- Encloses and insulates a 220 V, 3 kW brushed motor at 18,000 rpm, behind an aluminium gear case.
- Datum: the joint with the gear case. Spigot bore 104 mm; four M5 screws on a 116 mm circle.
- Earth: an M4 screw in the gear case's joint face, on the same circle and 12° from one of the M5 screws, must be reached through the flange. The lead's earth core runs to it outside the housing, under the splash sleeve.
- Stator: 95 mm diameter, from 24 to 87 mm behind the joint, with two M4 screws 84 mm apart. The air gap to the rotor is only 0.5 mm.
- Two opposed brush holders, 22 mm diameter, at 125 mm.
- Rear bearing: 26 × 8 mm, its far end at 151 mm, with a 1.4 mm spring washer behind it.
- A splash sleeve of 136 mm bore surrounds it, held by two M4 screws. Through this sleeve the motor is clamped in its cradle, between two rubber pads, 48 and 90 mm behind the joint, and a strap at 69 mm.
- The rear wall takes an M20 cable gland and lets in cooling air.
- Hot, wet and shaken; 300 a year.

Brushes and windings at 220 V sit close to the wall, so I want an insulating, flame-retardant material that stays stiff when hot: PA6 with 30 % glass, grade V0. The ribs, brush seats and nut traps would take hours to machine, so this part earns a mould even at 300 a year.

Walls are 3 mm with 0.6° of draft. The mould parts at the flange, and two slides form the brush seats.

Moulded bores are not true enough for a 0.5 mm air gap. Spigot, 95 mm stator seat and 26 mm bearing seat are therefore moulded with 0.6 mm of stock on the diameter and machined in one set-up. In the stator seat the draft uses this stock up 29 mm from the ledge, so the machined bore holds only the rear 29 mm of the stator's 63 mm; from there the moulded bore widens to 95.7 mm at the stator's front end and only leads it in.

Six outer ribs and the flange, 135.4 mm across, carry the sleeve. Sixteen 10 mm holes in the rear wall give about 1,250 mm² for air. Two channels, open to the outside, trap the nuts of the stator's screws.

The part in CadQuery (millimetres):

```python
"""Motor housing."""

import math
import cadquery as cq

CLEAR = {4: 4.5, 5: 5.5, 6: 6.6, 8: 9}  # clearance holes
B6000 = (10, 26, 8)
SOCK_D = 140
SOCK_T = 2
SOCK_SCREWS = (65, 115)
SOCK_SCREW_Z = -150
BELL_D = 128
BELL_BORE = 104
BELL_Z = -135
MOTOR_BOLT_R, MOTOR_BOLTS = 58, (45, 135, 225, 315)
HEAD_EARTH = 147
EARTH_ROOM = 10
WAVE_WASHER = (25.6, 21.4, 0.3, 1.4)
STATOR_D = 95
STATOR_Z = (-222, -159)
STATOR_BOLT_X = 42
STATOR_TURN = 45
BRUSH_Z = -260
REAR_BEARING_Z = -286
MOULD_WALL, MOULD_DRAFT, HOUSING_FLANGE, SPIGOT_L, SKIRT_L, TAIL_BORE = 3, 0.6, 4, 3, 22, 88  # motor housing
HOUSING_END = REAR_BEARING_Z - WAVE_WASHER[3] - MOULD_WALL
SPIGOT_D, REAR_BOSS_H, MOULD_STOCK = BELL_BORE - 0.2, 10, 0.6  # spigot, stator seat and bearing seat are machined in one set-up, out of this much stock on their diameters
RIB_ANGLES, BRUSH_WALL_X, BRUSH_POCKET = (22, 90, 158, 202, 270, 338), 31, 32
INLET_R, EARTH_INLET = (24, 36.5), 142  # the earth core leaves the housing by the outer inlet at this angle
INLET_D, INLETS = 10, {INLET_R[0]: range(-210, 60, 30), INLET_R[1]: (124, EARTH_INLET, 251, 269, 287, 305, 323)}  # angles on two radii
BRUSH_SEAT = 22.2
REAR_SEAT = B6000[1]
GRIP_Y = 29.3  # a gland grips the lead here; its nut is trapped between bearing boss and wall
GLAND_D = 20
HEXAGON = {4: (7, 2.8, 3.2), 5: (8, 3.5, 4.7), 6: (10, 4, 5.2), 8: (13, 5.3, 6.8), 14: (21, 8.8, 7)}  # across flats, head, nut


def polar(r, angle):
    return r * math.cos(math.radians(angle)), r * math.sin(math.radians(angle))


def turn_z(body, angle):
    return body.rotate((0, 0, 0), (0, 0, 1), angle)


def rods(d, points, z, length):
    """Cylinders along z from each point at this level."""
    return cq.Workplane("XY", origin=(0, 0, z)).pushPoints(points).circle(d / 2).extrude(length)


def ring(outside, bore, length, z=0):
    return cq.Workplane("XY", origin=(0, 0, z)).circle(outside / 2).circle(bore / 2).extrude(length)


def turned(*outline):
    """A body of revolution about z through (diameter, z) corners; a third number chamfers that corner."""
    points = []
    for i, (d, z, *size) in enumerate(outline):
        corner = cq.Vector(d / 2, z, 0)
        if size:
            for other in (outline[i - 1], outline[(i + 1) % len(outline)]):
                way = (cq.Vector(other[0] / 2, other[1], 0) - corner).normalized()
                points.append((corner + way * size[0]).toTuple()[:2])
        else:
            points.append((d / 2, z))
    return cq.Workplane("XZ").polyline(points).close().revolve(360, (0, 0, 0), (0, 1, 0))


def drawn(length):
    """What a diameter gains over this length in an injection mould."""
    return 2 * length * math.tan(math.radians(MOULD_DRAFT))


def tapered(x, wide, z, corner, way=1):
    """A rounded bar between two values of x that runs from z[0] to z[1], and narrows (way 1) or widens on its way."""
    less = way * drawn(abs(z[1] - z[0]))
    sections = [
        cq.Sketch()
        .rect(x[1] - x[0] - loss, wide - loss)
        .vertices()
        .fillet(corner - loss / 2)
        .moved(cq.Location(cq.Vector(sum(x) / 2, 0, level)))
        for level, loss in zip(z, (0, less))
    ]
    return cq.Workplane("XY").placeSketch(*sections).loft(ruled=True)


def housing_room():
    """Stator seat and commutator room."""
    top, seat = BELL_Z + SPIGOT_L, STATOR_D - MOULD_STOCK
    ledge, end = STATOR_Z[0], HOUSING_END + MOULD_WALL
    return turned((0, end), (TAIL_BORE - drawn(ledge - end), end), (TAIL_BORE, ledge), (seat, ledge), (seat + drawn(top - ledge), top), (0, top))


def nut_channels(more=0):
    """Open to the outside; they trap the nuts of the stator's screws."""
    wide = HEXAGON[4][0] + 0.2 + 2 * more
    channel = tapered((STATOR_BOLT_X - 4.3 - more, STATOR_D), wide, (STATOR_Z[0] - MOULD_WALL + more, HOUSING_END), 2.5 + more, -1)
    return [turn_z(channel, STATOR_TURN + turn) for turn in (0, 180)]


def housing_moulding():
    """Along z, the motor's axis, with the joint to the gear case at z = -135 and the rear wall's outer face at z = -290.4: stator seat, brush seats, rear bearing boss, air inlets, and ribs that carry the splash sleeve."""
    w, rim, step, floor = MOULD_WALL, SOCK_D - 2 * SOCK_T - 0.6, STATOR_Z[0] - MOULD_WALL, HOUSING_END + MOULD_WALL
    barrel, tail, skirt, back = STATOR_D - MOULD_STOCK + 2 * w, TAIL_BORE + 2 * w, drawn(SKIRT_L), BELL_Z - HOUSING_FLANGE
    spigot, seat, boss = SPIGOT_D + MOULD_STOCK, REAR_SEAT - MOULD_STOCK, floor + REAR_BOSS_H

    housing = turned((0, BELL_Z + SPIGOT_L), (spigot, BELL_Z + SPIGOT_L, 0.8), (spigot, BELL_Z), (rim, BELL_Z), (rim - skirt, BELL_Z - SKIRT_L), (rim - 2 * w, BELL_Z - SKIRT_L), (rim - 2 * w - skirt, back),
                     (barrel + drawn(back - step), back), (barrel, step, 1), (tail, step), (tail - drawn(step - HOUSING_END), HOUSING_END, 1.5), (0, HOUSING_END))
    rib = tapered((STATOR_D / 2 - 4, rim / 2 - 0.3), 3.4, (BELL_Z - 1, step + 2), 1.2)
    for angle in RIB_ANGLES:
        housing = housing.union(turn_z(rib, angle))
    nut_rib = tapered((rim / 2 - w - 5, rim / 2 - w + 1), 2, (BELL_Z - 1, BELL_Z - SKIRT_L + 0.5), 0.8)  # a pair holds each nut of the sleeve's screws
    for angle in SOCK_SCREWS:
        for side in (-1, 1):
            housing = housing.union(turn_z(nut_rib.translate((0, side * (HEXAGON[4][0] / 2 + 0.9), 0)), angle))

    room = housing_room()
    for channel in nut_channels(w):
        room = room.cut(channel)
    room = room.cut(turned((seat, floor), (REAR_SEAT + 2 * w, floor), (REAR_SEAT + 2 * w - drawn(REAR_BOSS_H), boss), (seat, boss, 0.8)))
    pocket = tapered((BRUSH_WALL_X, STATOR_D), BRUSH_POCKET, (floor, BRUSH_Z + 14), 5).cut(
        tapered((BRUSH_WALL_X + w, STATOR_D - w), BRUSH_POCKET - 2 * w, (floor, BRUSH_Z + 14), 2, -1)
    )
    for turn in (0, 180):
        room = room.cut(turn_z(pocket, turn))
    housing = housing.cut(room)

    for channel in nut_channels():
        housing = housing.cut(channel)
    return (
        housing
        .cut(cq.Workplane("YZ", origin=(0, 0, BRUSH_Z)).circle(BRUSH_SEAT / 2).extrude(STATOR_D, both=True))
        .cut(rods(CLEAR[4], [polar(side * STATOR_BOLT_X, STATOR_TURN) for side in (-1, 1)], STATOR_Z[0], -w))
        .cut(rods(CLEAR[5], [polar(MOTOR_BOLT_R, a) for a in MOTOR_BOLTS], BELL_Z, -HOUSING_FLANGE))
        .cut(rods(EARTH_ROOM, [polar(MOTOR_BOLT_R, HEAD_EARTH)], BELL_Z, -HOUSING_FLANGE))
        .cut(rods(INLET_D, [polar(r, a) for r, angles in INLETS.items() for a in angles], HOUSING_END, w))
        .cut(rods(GLAND_D + 0.2, [(0, GRIP_Y)], HOUSING_END, w))
    )


housing = (
    housing_moulding()
    .cut(ring(BELL_D, SPIGOT_D, SPIGOT_L, BELL_Z))
    .cut(rods(STATOR_D, [(0, 0)], STATOR_Z[0], STATOR_Z[1] - STATOR_Z[0]))  # cuts only the first 29 mm from the ledge, which centre the stator (H8); the draft beyond leads it in
    .cut(rods(REAR_SEAT, [(0, 0)], HOUSING_END + MOULD_WALL, REAR_BOSS_H))
)
sock_screw = cq.Workplane("YZ", origin=(SOCK_D / 2, 0, SOCK_SCREW_Z)).circle(CLEAR[4] / 2).extrude(-8)
for angle in SOCK_SCREWS:
    housing = housing.cut(turn_z(sock_screw, angle))

result = housing
```
